This part joins a boom to the guides of its lift and takes 9.7 kN of weight with 13.3 kN m of tilting. From its centre, x across and z up: guide blocks sit at x ±210, z -255 and 225, each with four M10 threads 82 mm apart in x and 62 in z; rail clamps at x ±210, z 0, have theirs at 40 and 80; the boom's 530 x 640 flange has twelve M20 bolts at x 0 and ±135, z ±270, and x ±238, z 0 and ±150; a drive at x -70, z 0 has a 108 mm pinion and a 160 mm pilot that enters 0.5 mm and shifts 4 mm each way. Six M12 screws at x -120, -70 and -20, z ±106 hold the drive, two M8 at x 45.5, z ±20 hold its jack block, and a felt pinion's axle screws in with M12 at x -84, z 163. Two end-stop bars, 80 x 100 mm, stand on its back at x -345, z -130 and 85, tied together, each with two M16 threads 56 mm apart in z, and a buffer pushes one with 28 kN, 165 mm behind the plate; 20 are built a year.

Everything that climbs is screwed to this plate, so it is one flat piece of S355, laser cut and ground to 24.5 mm so that all four blocks sit in one plane. Its body matches the boom's flange.

The 24 M10 screws for blocks and clamps come from the boom's side and sink 11 mm into counterbores, so the flange lies flat over them. The M20 bolts find 20 mm of thread in the plate itself, and two 16 mm dowels place the boom. The drive's window is 170 mm, because a 160 mm pilot shifted 4 mm each way sweeps 168.

Two ears, 100 mm high, reach out 125 mm to the stop bars. A buffer's push bends them to about 230 MPa at the root, which makes them the most stressed place. Their corners therefore have 12 mm radii.

CAD program (build123d, mm):

```python
"""Lift carriage plate, lying on its back: Y here is the brief's z, and the boom's side is on top."""

import math
from collections import namedtuple
from build123d import *

def row(count, pitch, middle=0):
    return [middle + (k - (count - 1) / 2) * pitch for k in range(count)]


def grid(xs, ys):
    return [(x, y) for x in xs for y in ys]


def polar(radius, angle):
    return radius * math.cos(math.radians(angle)), radius * math.sin(math.radians(angle))


def turned(points, angle, to=(0, 0)):
    c, s = polar(1, angle)
    return [(to[0] + c * x - s * y, to[1] + s * x + c * y) for x, y in points]


CLEAR = {4: 4.5, 5: 5.5, 6: 6.6, 8: 9, 10: 11, 12: 13.5, 16: 17.5, 20: 22}  # ISO 273, medium
COUNTERBORE = {8: (15, 9), 10: (18, 11), 12: (20, 13), 16: (26, 17), 20: (33, 21)}  # for ISO 4762
GROUND = 0.5  # what grinding takes off a plate's two faces together, or off a pad
DOWEL_PRESS = 15.97
EDGE_BREAK = 0.3  # long cut edges that a hand meets are dressed before painting
Guide = namedtuple("Guide", "width height waist pitch screw sink top gap block_w body_w flange block_l steel_l along across thread")
GUIDE_35 = Guide(34, 29, 25, 80, 8, 12, 48, 7.5, 100, 68, 18, 138, 106, 62, 82, 10)
Key = namedtuple("Key", "width height length seat keyway")  # DIN 6885 A
Shaft = namedtuple("Shaft", "d journal shoulder end thread thread_l key")  # shoulder, end: from the flange; thread: DIN 332-2 centre hole
DrivePlate = namedtuple("DrivePlate", "length width slot_x window")  # window: for the pinion, in the piece under the plate
Reducer = namedtuple("Reducer", "width length pilot pilot_h circle screw torque shaft plate hub cap")  # hub, cap: of its pinion
SIZE_180 = Reducer(180, 234, 160, 20, 215, 12, 1050, Shaft(55, 65, 22, 90, 20, 42, Key(16, 10, 63, 6, 4.3)), DrivePlate(250, 190, 106, 170), 80, 63)
Gearing = namedtuple("Gearing", "module teeth width reach ratio servo_l reducer")  # reach: from the reducer's flange to the pinion's end
LIFT_GEAR = Gearing(4, 25, 44, 96, 50, 270, SIZE_180)
MESH_ADJUST = 8
JACK_W = 25
JACK_HOLES = grid((-20, 20), (0,))
FELT_TEETH = 18
STOP_AXIS = 75


def pitch_radius(gear, teeth=None):
    return gear.module * (teeth or gear.teeth) / 2


def drive_screws(reducer):
    return grid((-reducer.plate.slot_x, reducer.plate.slot_x), row(3, 50))


def jack_y(reducer):
    return -(reducer.plate.width + JACK_W) / 2 - MESH_ADJUST


def jack_screws(reducer):
    return turned(JACK_HOLES, 0, (0, jack_y(reducer)))


COLUMN_W = 540
LIFT_GAUGE = 420
LIFT_PITCH_LINE = -120
STRIKER_X, STRIKER_W, STRIKER_H, STRIKER_ZS, STRIKER_HOLES = -COLUMN_W / 2 - STOP_AXIS, 80, 100, (-130, 85), (-28, 28)
ROOT_W = 530
ROOT_H = 640
LIFT_PLATE_T = 25 - GROUND
EAR_OUT, EAR_R = STRIKER_W / 2 - STRIKER_X + 5, 12
LIFT_BLOCKS = grid(row(2, LIFT_GAUGE), (-255, 225))  # the upper ones stay on the rails with the top buffer fully squeezed
LIFT_BLOCK_HOLES = [(x + u, z + v) for x, z in LIFT_BLOCKS for u, v in grid(row(2, GUIDE_35.across), row(2, GUIDE_35.along))]
CLAMP_HOLES = grid((-40, 40), (-20, 20))
CLAMP_SCREWS = [p for x in row(2, LIFT_GAUGE) for p in turned(CLAMP_HOLES, 90, (x, 0))]
STRIKER_SCREWS = [(STRIKER_X, z + v) for z in STRIKER_ZS for v in STRIKER_HOLES]
ROOT_BOLTS = grid(row(3, 135), (-270, 270)) + grid((-238, 238), row(3, 150))
ROOT_DOWELS = [(238, -75), (-238, 90)]
LIFT_DRIVE_AT = (LIFT_PITCH_LINE + pitch_radius(LIFT_GEAR), 0)
LIFT_FELT_AT = (LIFT_PITCH_LINE + pitch_radius(LIFT_GEAR, FELT_TEETH), 13 * math.pi * LIFT_GEAR.module)


def holes(points, diameter):
    with Locations(*points):
        Circle(diameter / 2, mode=Mode.SUBTRACT)


def drive_seat(gear, at, angle, felt_at):
    """The pinion's window and the tapped holes for a drive plate, its jack block and a felt pinion."""
    holes([at], gear.reducer.plate.window)
    for thread, points in drive_threads(gear, at, angle, felt_at).items():
        holes(points, thread)


def drive_threads(gear, at, angle, *felt_at):
    return {12: turned(drive_screws(gear.reducer), angle, at) + list(felt_at), 8: turned(jack_screws(gear.reducer), angle, at)}


def break_rim(plate, *sides):
    """Dresses the outline of a plate on its underside (0) or its top (-1)."""
    chamfer([edge for side in sides for edge in plate.faces().sort_by(Axis.Z)[side].outer_wire().edges()], EDGE_BREAK)


with BuildPart() as plate:
    with BuildSketch() as outline:
        Rectangle(ROOT_W, ROOT_H)
        with Locations(*grid((0,), STRIKER_ZS)):
            Rectangle(EAR_OUT, STRIKER_H, align=(Align.MAX, Align.CENTER))
        fillet([v for v in outline.vertices() if abs(v.Y) < ROOT_H / 2 - 1], EAR_R)
        drive_seat(LIFT_GEAR, LIFT_DRIVE_AT, 90, LIFT_FELT_AT)
        holes(ROOT_BOLTS, 20)
        holes(ROOT_DOWELS, DOWEL_PRESS)
        holes(STRIKER_SCREWS, CLEAR[16])
    extrude(amount=LIFT_PLATE_T)
    break_rim(plate, 0, -1)
    with Locations(*((x, y, LIFT_PLATE_T) for x, y in LIFT_BLOCK_HOLES + CLAMP_SCREWS)):
        CounterBoreHole(CLEAR[10] / 2, COUNTERBORE[10][0] / 2, COUNTERBORE[10][1])

result = plate.part
```
